The speed lever of a grinding machine is freed by pressing a button on top of its ball with the thumb, often with wet and gritty hands. The button sits on an 8 mm push rod that has a shoulder with an M5 end, 8 mm long, above it; from that shoulder, the centre of the 42 mm ball lies 26 mm below, and the rod slides down 5 mm through the ball's 8.2 mm bore. At the end of the stroke the latch spring pushes back with 11 mm x 1.66 N/mm = 18 N, and 20 buttons are needed a year.

This is a small round part with one thread, so it is turned and tapped on C45 bar in one holding, with no tooling to pay for.

The head is 20 mm across and 7 mm thick, with its top edge rounded to 4 mm, because the thumb has to push 18 N against it. Below it a 9 mm stem, 7 mm long, lifts the head off the ball and seats on the rod's shoulder. The stem is wider than the 8.2 mm bore, so it can't enter and jam there. With the rod fully down it still stands 0.4 mm clear of the ball, so the latch gets its whole stroke.

The M5 thread is 9 mm deep. The rod's 8 mm end therefore can't touch bottom before the shoulder is tight. A 2 mm radius joins stem and head.

CAD program (CadQuery, mm):

```python
"""Latch button."""

from math import radians, tan
import cadquery as cq

PITCH = 0.8
POINT = tan(radians(31))

d = 5
length = 9
tap_drill = round(d - PITCH, 1)

result = (
    cq.Workplane("XZ")
    .lineTo(4.5, 0)
    .lineTo(4.5, 5)
    .tangentArcPoint((6.5, 7), relative=False)
    .lineTo(10, 7)
    .lineTo(10, 10)
    .tangentArcPoint((6, 14), relative=False)
    .lineTo(0, 14)
    .close()
    .revolve(360, (0, 0, 0), (0, 1, 0))
)

# Blind threads, drilled three pitches deeper, with the drill's point beyond depth.
depth = length + 3 * PITCH
tapped = (
    cq.Workplane("XZ")
    .polyline([
        (0, 0),
        (d / 2, 0),
        (d / 2, length),
        (tap_drill / 2, length),
        (tap_drill / 2, depth),
        (0, depth + tap_drill / 2 * POINT),
    ])
    .close()
    .revolve(360, (0, 0, 0), (0, 1, 0))
)

result = result.cut(tapped)
```
